Two motor drives of a battery truck need a common mount that can be fitted out on the bench and then hung on a vertical steel bulkhead. The bulkhead is 10 mm thick, with four M6 threads in a pattern 124 mm wide and 364 mm high. From the centre of that pattern, 88 mm is free to each side and 207 mm up and down.

The larger drive has a base of 126 x 160 mm with M4 holes at 112 x 148; the smaller one's is 126 x 100 mm with holes at 112 x 88. Both bases are 4 mm thick, and both drives have plugs along their top and bottom edges. They weigh 2 kg together and shed their heat through their bases. The bay is closed and has no fan. One is needed per truck, 200 a year.

With no fan, the heat has to leave through the back. The panel is therefore a flat sheet of 6061 aluminium that spreads it and passes it to the bulkhead through its flat back. It is laser-cut, 146 x 384 mm, with 5 mm corner radii, and fits the free space with at least 15 mm to spare on every side.

The thickness is 5 mm because of the screws. An M4 x 8 passes the drive's 4 mm base and enters the panel by 4 mm, so it holds in a tapped hole without coming out behind. Nothing then keeps the panel off the bulkhead.

The larger drive sits low, 85 mm below the centre, and the smaller one 100 mm above it. That leaves 55 mm between their bases for the facing plugs and the bends of their leads. Four 6.6 mm holes take the M6 screws.

CAD program (CadQuery, mm):

```python
"""Drive panel."""

import cadquery as cq

CLEAR = {3: 3.4, 4: 4.5, 5: 5.5, 6: 6.6, 8: 9, 10: 11}
PANEL_SIZE = (146, 384)
PANEL = 5
PANEL_BOLTS = (124, 364)
TRACTION_DRIVE, STEERING_DRIVE, COMPUTER = (-85, 126, 160, 58), (100, 126, 100, 42), (96, 126, 124, 62)  # height on the panel, width, height, depth
BOARD_Z = -30
BOARD_HOLES = (110, 66)
RAIL_Z = -122
RAIL_SCREWS = 116


def grid(across, along, centre=(0, 0)):
    return [(centre[0] + i * across / 2, centre[1] + j * along / 2) for i in (1, -1) for j in (1, -1)]


def unit_holes(unit):
    height, width, tall, _ = unit
    return grid(width - 14, tall - 12, (0, height))


BOARD_SPOTS, RAIL_SPOTS = grid(*BOARD_HOLES, (0, BOARD_Z)), [(way * RAIL_SCREWS / 2, RAIL_Z) for way in (1, -1)]


def make_panel(right):
    # Hangs on the bulkhead behind the cover
    panel = (
        cq.Workplane("XY")
        .rect(*PANEL_SIZE)
        .extrude(PANEL)
        .edges("|Z")
        .fillet(5)
        .faces(">Z")
        .workplane(origin=(0, 0, PANEL))
        .pushPoints(grid(*PANEL_BOLTS))
        .hole(CLEAR[6])
    )
    if right:
        panel = panel.pushPoints(unit_holes(TRACTION_DRIVE) + unit_holes(STEERING_DRIVE)).hole(4)
    else:
        panel = panel.pushPoints(unit_holes(COMPUTER) + RAIL_SPOTS).hole(4)
        panel = panel.pushPoints(BOARD_SPOTS).hole(3)
    return panel


result = make_panel(True)
```
